A stepper motor drives the reduction gear of a filament extruder through this small gear, 100,000 of them a year. It sits on the motor shaft's 3 mm end, which has a flat 1.25 mm from the axis and runs from 2.4 to 6.6 mm in front of the motor's face; the motor's pilot stands 2 mm high, and the next part in front begins at 6.9 mm. It meshes at 13.5 mm centres with a 42-tooth wheel of module 0.5, 20 degrees, profile shift -0.3, lying between 2.5 and 5.5 mm, and passes up to 0.15 N m both ways in grease, with about 0.12 mm of backlash in the pair.

Centres of 13.5 mm and 42 teeth leave 12 teeth for this gear. Below 17 teeth a standard profile is undercut, so I shift it out by 0.3, which matches the wheel's -0.3 and keeps the centres. The tips come to 7.3 mm and the roots to 5.05, which leaves 1 mm of metal round the bore.

At 0.15 N m the teeth carry 150 / 3 = 50 N. Over the wheel's 3 mm that bends them with under 140 MPa, easy for case-hardening steel. Metal injection moulding gives teeth and D-shaped bore in one shot, and a thin case of 58 HRC takes the wear.

The bore is 3.04 mm with its flat at 1.27. That 0.04 mm of play is for retaining compound, so that reversing doesn't knock on the flat. It is 4.2 mm long, the whole of the shaft's end. Each tooth is thinned by 0.06 mm, half of the backlash.

The model, in OpenSCAD:

```openscad
// Pinion. z = 0 is its rear face, 2.4 mm in front of the motor's face; z points forward along the shaft.

$fn = 96;

MODULE = 0.5;
PINION_TEETH = 12;
PINION_W = 4.2;
SHIFT = 0.3;  // the pinion is shifted out and the wheel in
BACKLASH = 0.06;  // each is thinned by 0.06, half of the pair's backlash
PINION_SEAT_D = 3;  // the pinion is driven by a flat, with retaining compound in its play
PINION_FLAT = 1.25;
BOND = 0.04;
ARC_STEPS = 8;
eps = 0.01;

function tip_d(mod, teeth, shift = 0) = mod * (teeth + 2 + 2 * shift);

function polar(r, angle) = r * [cos(angle), sin(angle)];

// Points of the minor arc from a through b to c, without c itself
function arc(a, b, c) =
    let (
        u = b - a,
        v = c - a,
        centre = a + [v.y * (u * u) - u.y * (v * v), u.x * (v * v) - v.x * (u * u)] / (2 * cross(u, v)),
        from = a - centre,
        to = c - centre,
        first = atan2(from.y, from.x),
        sweep = atan2(cross(from, to), from * to)
    )
    [for (i = [0 : ARC_STEPS - 1]) centre + polar(norm(from), first + sweep * i / ARC_STEPS)];

// Involute outline, 20 degree pressure angle, with a tooth on +x
module gear(mod, teeth, shift = 0, backlash = BACKLASH) {
    pressure = 20;
    pitch_r = mod * teeth / 2;
    base = pitch_r * cos(pressure);
    tip = tip_d(mod, teeth, shift) / 2;
    root = tip - 2.25 * mod;
    start = max(base, root);
    middle = (start + tip) / 2;
    thickness = mod * (PI / 2 + 2 * shift * tan(pressure)) - backlash;
    step = 360 / teeth;

    function flank(r, side, k) =
        let (
            roll = acos(min(base / r, 1)),
            angle = side * ((thickness / 2 / pitch_r + tan(pressure) - tan(roll)) * 180 / PI - pressure + roll)
        )
        polar(r, angle + k * step);

    polygon([
        for (k = [0 : teeth - 1])
            for (points = [
                root < start ? [flank(root, -1, k)] : [],
                arc(flank(start, -1, k), flank(middle, -1, k), flank(tip, -1, k)),
                arc(flank(tip, -1, k), polar(tip, k * step), flank(tip, 1, k)),
                arc(flank(tip, 1, k), flank(middle, 1, k), flank(start, 1, k)),
                root < start ? [flank(start, 1, k)] : [],
                arc(flank(root, 1, k), polar(root, (k + 0.5) * step), flank(root, -1, k + 1))
            ])
                for (p = points) p
    ]);
}

module d_shape(diameter, flat) {
    intersection() {
        circle(d = diameter);
        translate([flat - 2 * diameter, -diameter])
            square(2 * diameter);
    }
}

module pinion() {
    difference() {
        linear_extrude(height = PINION_W)
            gear(MODULE, PINION_TEETH, SHIFT);
        translate([0, 0, -eps])
            linear_extrude(height = PINION_W + 2 * eps)
                d_shape(PINION_SEAT_D + BOND, PINION_FLAT + BOND / 2);
    }
}

pinion();
```
